Around the wound teeth of a servo motor goes a ring of stacked sheets. It closes the magnetic circuit and holds the teeth in an aluminium frame. You design one sheet.

Requirements, from the shaft axis:
- Twelve teeth at 30°, each 10 mm wide at radius 53.025, tapering to 8.6 at 54.225. Coil formers reach out to 52.95 between them.
- Frame bore 120 H7. A fixed 3 mm pin stands into the bore to radius 58.8, in line with a tooth. The stack is lowered past it, and it sets the angle.
- Each side of the ring carries half a tooth's flux.
- 43 Nm peak passes from teeth to frame, over a stack about 100 mm long.
- The frame may reach 100 °C.
- 1.96 million sheets a year, 196 in each motor.

Half a tooth's flux needs at least 5 mm of ring. Flats at 53 mm leave 5.2 mm at the corners between them and 7 mm at their middles.

Each flat has a notch shaped like the tooth's wedge but 0.025 mm tighter, so the ring shrinks hard onto the star. Outside it measures 120.08 mm, 0.045 to 0.08 over the frame's bore across H7, which centres the stack. The aluminium outgrows that at about 53 to 78 °C, so the seat is glued as well, with retaining compound for 175 °C. Peak torque shears the glue with only 0.02 MPa. The frame's pull is the harder load: at 100 °C the aluminium has outgrown the steel by 0.11 mm, so the glue must hold 0.03 to 0.065 mm closed, at about 1 to 2 MPa.

Four channels 3.2 mm wide, cut to radius 58.5, run down the rim, and any of them takes the pin. They lie behind teeth, where the tooth's tip fills the notch and makes up for the lost steel.

The ring is stamped from M400-50A, 0.5 mm thick, with bonding varnish to hold the stack.

CAD program (build123d, mm):

```python
"""Yoke lamination."""

from math import cos, radians, sin, tan
from build123d import *

BORE_R = 60
SLOTS = 12
SHEET_T = 0.5
SHRINK = 0.04
TOOTH_W = 10
YOKE_U = 53
TIP_H, TIP_W, DIE_ROUND = 1.2, 8.6, 0.25  # a tooth's wedge in the yoke; radius in the dies' corners
CHANNELS, CHANNEL_W, CHANNEL_R = 4, 3.2, 58.5  # they run the stack's whole length, and any of them takes the guide pin
TOOTH_STEP = 360 / SLOTS


def polar(r, angle):
    return r * cos(radians(angle)), r * sin(radians(angle))


def lean(height, angle):
    return height * tan(radians(angle))


def turned(points, angle):
    c, s = polar(1, angle)
    return [(x * c - y * s, x * s + y * c, *rest) for x, y, *rest in points]


def outline(points, plane=Plane.XY):
    """A face through corners (x, y) or (x, y, radius)."""
    with BuildSketch(plane) as face:
        Polygon(*[p[:2] for p in points], align=None)
        for radius in {p[2] for p in points if len(p) > 2}:
            spots = [Vector(p[:2]) for p in points if p[2:] == (radius,)]
            fillet([v for v in face.vertices() if any((Vector(v) - s).length < 1e-6 for s in spots)], radius)
    return face.sketch


def mirrored(points):
    """The corners, and back along their images in the X axis."""
    return [*points, *[(x, -y, *rest) for x, y, *rest in reversed(points)]]


def wedge_v(u, gap=0):
    """Half the width of a tooth's share of the circle. A tooth's own coordinates are u, outward, and v, across."""
    return lean(u, TOOTH_STEP / 2) - gap / 2 / cos(radians(TOOTH_STEP / 2))


def tooth_tip(grip=0):
    """One flank of the wedge at a tooth's end."""
    return [(YOKE_U + grip, -TOOTH_W / 2, DIE_ROUND), (YOKE_U + TIP_H + grip, -TIP_W / 2, DIE_ROUND)]


def yoke_corners():
    """The yoke's inside: twelve flats, each with a notch for its tooth."""
    flat = [(YOKE_U, -wedge_v(YOKE_U)), *mirrored(tooth_tip())]
    return [p for k in range(SLOTS) for p in turned(flat, k * TOOTH_STEP)]


def channel_corners():
    """A channel in the yoke's rim, behind the tooth on +X."""
    return mirrored([(CHANNEL_R, -CHANNEL_W / 2, DIE_ROUND), (BORE_R + 1, -CHANNEL_W / 2)])


with BuildPart() as sheet:
    with BuildSketch():
        Circle(BORE_R + SHRINK)
        add(outline(yoke_corners()), mode=Mode.SUBTRACT)
        with PolarLocations(0, CHANNELS):
            add(outline(channel_corners()), mode=Mode.SUBTRACT)
    extrude(amount=SHEET_T)

result = sheet.part
```
